The camera tilts between two cheeks of this part, which itself rolls endlessly on a spindle behind. Datum: the crossing of the tilt axis (x) and roll axis (y, astern).

- Camera: 50 wide, round behind the axis at radius 35, tilting 90 degrees each way.
- Its 15 mm journals run in 6802 bearings (15 x 24 x 5) with outer faces at x ±34.5, each with an X-ring inboard in a seat 19.7 x 3.
- Left cheek: a wheel 31 across, centred at x 37.5; a worm 19.24 from the tilt axis; a motor 12 x 10 x 28 in line, starting 10 from the mesh.
- Spindle: a 50 spigot, 5 long, with a 66 flange at y 70. A 44 mm circuit board sits ahead of it.
- Leads pass from the board to both cheeks.

Keep within 70 of the roll axis. Inside is gas at 0.5 bar, outside sewage. Knocks reach 1.8 N m about the tilt axis. 120 a year.

One milled block of 6061 holds both tilt bearings, so no joint can put them out of line. It is 90 wide, 68 high and 102 long, tumbled and anodised.

The gap is 51 wide, 0.5 clear of the camera at each side, and its throat lies 37 behind the axis, 2 clear of the round back. Between gap and cheek pocket stand 9 mm of metal: 5 for the bearing, 3 for the X-ring and a 1 mm lip.

Each pocket is 10.5 deep and opens outward, with an O-ring groove round it for a cover. The motor's seat is turned 45 degrees. Laid straight, the motor would reach 25 from the axis, past the pocket's 22.

A 50 bore, 26 deep, takes spindle and board, with 7 mm left to the throat. An 8 mm way joins it to each pocket. The lower side has a threaded hole for a gas valve.

Five pry notches in each cheek, 4 across, let a blade under the cover, whose edge lies 6 in from the block's sides. Centred 3.5 in, they would end 0.5 short of that edge, and no blade would get under it. So they are centred 5 in, which takes them 1 mm under the cover and leaves 1.7 to the O-ring groove.

CAD program (build123d, mm):

```python
"""Fork. The head carrier; its origin is where the roll and tilt axes cross."""

from math import atan, cos, degrees, radians
from build123d import *

PITCH = {2: 0.4, 2.5: 0.45, 3: 0.5, 4: 0.7, 5: 0.8, 6: 1, 8: 1, 10: 1.5, 12: 1.5, 16: 1.5}  # M8, M12 and M16 are fine
LEAD_IN = 0.5
PRESS = 0.02
GROOVE = {1: (1.6, 0.75), 1.5: (2, 1.15), 2: (2.7, 1.5), 3: (3.8, 2.1)}  # O-ring cord: width, depth
TILT_BEARING = (15, 24, 5)
TILT_SEAL_SEAT = (19.7, 3)
FORK_W, FORK_H, FORK_FRONT, FORK_BACK, FORK_R, FORK_CHAMFER, FORK_GAP, FORK_THROAT = 90, 68, 32, 70, 12, 6, 51, 37
COVER_SCREWS = ((-18.5, 20.5), (62, 20.5))
PRY_NOTCH = (4, 6)
PRY_NOTCH_IN = 5  # the notches reach 1 under the cover, whose edge lies FORK_CHAMFER in
PRY_NOTCH_AT = (-5, 35)
CHEEK_FLOOR, CHEEK_CORNERS, CHEEK_R, CHEEK_WAY = 34.5, ((-7, 0), (3, 10), (41, 10)), 12, (48.5, -10, 8)
FORK_BORE, FORK_FLOOR, FORK_VALVE_AT = 50, 44, 59
NECK_SCREW = 20.5
HEAD_BOARD_SCREW = 17
MODULE = 0.6
WHEEL_TEETH = 50
WORM_D = 8.4
WORM_L = 8
WORM_POST_D = 6
WORM_POST_FLAT = 2.2
WORM_POST_SUNK = 6
MINI_MOTOR = (12, 10, 28)
MINI_SEAT = 2
CLAMP_AT = 20
CLAMP_SCREW = 9
TILT_DRIVE_ANGLE = 45
SIDES = (1, -1)
HELIX = degrees(atan(MODULE / WORM_D))
WHEEL_D = MODULE * WHEEL_TEETH / cos(radians(HELIX))
MESH = round((WHEEL_D + WORM_D) / 2, 2)
MOTOR_FLOOR = MINI_MOTOR[1] / 2 - MINI_SEAT
WORM_POST_AT = -WORM_L / 2 - 0.05 - WORM_POST_FLAT
DOWN = (Align.CENTER, Align.CENTER, Align.MAX)


def four(x, y):
    return [(x, y), (-x, y), (-x, -y), (x, -y)]


def mirrored(half):
    """A whole outline from its +x half."""
    return [*half, *((-p[0], *p[1:]) for p in reversed(half) if p[0])]


def outline(corners, plane=Plane.XY):
    """A polygon; a corner's third number is its radius."""
    with BuildSketch(plane) as sketch:
        Polygon(*(c[:2] for c in corners), align=None)
        for x, y, radius in (c for c in corners if len(c) == 3):
            fillet(sketch.vertices().sort_by_distance((x, y, 0))[0], radius)
    return sketch.sketch


def racetrack(centres, radius, plane=Plane.XY):
    """The outline that runs at one radius round some centres."""
    with BuildSketch(plane) as sketch:
        Polygon(*centres, align=None)
        offset(amount=radius, kind=Kind.ARC)
    return sketch.sketch


def seal_groove(centres, radius, cord, plane):
    width, depth = GROOVE[cord]
    band = racetrack(centres, radius + width / 2, plane).face().cut(racetrack(centres, radius - width / 2, plane).face())
    extrude(band, amount=depth, dir=-plane.z_dir, mode=Mode.SUBTRACT)


def cut_round(corners):
    """Cuts a hole of this half section (radius, depth) at each of the current locations."""
    half = Wire.make_polygon([(r, 0, -depth) for r, depth in [(0, 0), *corners, (0, corners[-1][1])]])
    add(Solid.revolve(Face(half), 360, Axis.Z), mode=Mode.SUBTRACT)


def hole(d, depth):
    Cylinder(d / 2, depth, align=DOWN, mode=Mode.SUBTRACT)


def seat(d, depth):
    cut_round([(d / 2 + LEAD_IN, 0), (d / 2, LEAD_IN), (d / 2, depth)])


def tapped(d, depth):
    core = (d - PITCH[d]) / 2
    cut_round([(d / 2, 0), (d / 2, depth), (core, depth), (core, depth + 2 * PITCH[d])])


def at_height(z, points):
    return [Pos(x, y, z) for x, y in points]


def from_below(z, points):
    return [Pos(x, y, z) * Rot(180, 0, 0) for x, y in points]


def motor_seat(plane):
    """The pocket that locates an N20 gearmotor and clears its worm, and the hole for the worm's post; x runs from the worm toward the motor."""
    with BuildSketch(plane) as pocket:
        with Locations((18.5, 0)):
            RectangleRounded(52, MINI_MOTOR[0] + 0.1, 5.5)
    extrude(pocket.sketch, amount=-MINI_SEAT, mode=Mode.SUBTRACT)
    with Locations(plane.location * Pos(WORM_POST_AT, 0)):
        hole(WORM_POST_D, WORM_POST_SUNK)
    with Locations([plane.location * Pos(CLAMP_AT, s * CLAMP_SCREW) for s in SIDES]):
        tapped(2, 4)


CHEEK_CENTRES = [*((v, -z) for v, z in CHEEK_CORNERS[1:]), *reversed(CHEEK_CORNERS)]
COVER_SEAL = (CHEEK_CENTRES, CHEEK_R + 2.3, 1.5)
COVER_HOLES = [(v, s * z) for v, z in COVER_SCREWS for s in SIDES]
PRY_NOTCHES = [(PRY_NOTCH_IN - FORK_FRONT, 0), *((v, s * (FORK_H / 2 - PRY_NOTCH_IN)) for v in PRY_NOTCH_AT for s in SIDES)]
CHEEKS = [Location(Plane.YZ), Rot(0, 180, 0) * Location(Plane.YZ)]  # x backward, z out of the left and the right cheek
TILT_MESH = CHEEKS[0] * Pos(0, 0, CHEEK_FLOOR + MOTOR_FLOOR) * Rot(0, 0, TILT_DRIVE_ANGLE)
TILT_SEAT = TILT_MESH * Pos(0, -MESH, -MOTOR_FLOOR)


def cheek_plan(inset):
    return [(inset - FORK_FRONT, inset - FORK_H / 2, FORK_R - inset), (FORK_BACK, inset - FORK_H / 2),
            (FORK_BACK, FORK_H / 2 - inset), (inset - FORK_FRONT, FORK_H / 2 - inset, FORK_R - inset)]


with BuildPart() as part:
    extrude(outline(cheek_plan(0), Plane.YZ), amount=FORK_W / 2, both=True)
    chamfer([e for e in part.edges() if abs(abs(e.center().X) - FORK_W / 2) < 0.01 and e.center().Y < FORK_BACK - 1], FORK_CHAMFER)
    extrude(outline(mirrored([(FORK_GAP / 2, -FORK_H), (FORK_GAP / 2, FORK_THROAT, 8.5)])), amount=FORK_H, both=True, mode=Mode.SUBTRACT)
    for s, cheek in zip(SIDES, CHEEKS):
        side = Plane(cheek * Pos(0, 0, FORK_W / 2))
        extrude(racetrack(CHEEK_CENTRES, CHEEK_R, side), amount=FORK_W / 2 - CHEEK_FLOOR, dir=-side.z_dir, mode=Mode.SUBTRACT)
        seal_groove(*COVER_SEAL, side)
        with Locations([side.location * Pos(*spot) for spot in COVER_HOLES]):
            tapped(2.5, 6)
        with Locations([side.location * Pos(*spot) for spot in PRY_NOTCHES]):
            hole(*PRY_NOTCH)
        with Locations(cheek * Pos(0, 0, CHEEK_FLOOR)):
            seat(TILT_BEARING[1] - PRESS, TILT_BEARING[2])
            hole(TILT_SEAL_SEAT[0], TILT_BEARING[2] + TILT_SEAL_SEAT[1])
            hole(TILT_BEARING[0] + 0.3, CHEEK_FLOOR - FORK_GAP / 2)
            with Locations((CHEEK_WAY[0], s * CHEEK_WAY[1])):
                hole(CHEEK_WAY[2], 15)
    motor_seat(Plane(TILT_SEAT))
    with Locations(Pos(0, FORK_BACK) * Rot(-90, 0, 0)):
        seat(FORK_BORE, FORK_BACK - FORK_FLOOR)
        with Locations(four(NECK_SCREW, NECK_SCREW)):
            tapped(3, 7)
        with Locations(at_height(FORK_FLOOR - FORK_BACK, [(s * HEAD_BOARD_SCREW, 0) for s in SIDES])):
            tapped(2.5, 4)
    with Locations(from_below(-FORK_H / 2, [(0, FORK_VALVE_AT)])):
        hole(8, 12)

result = part.part
```
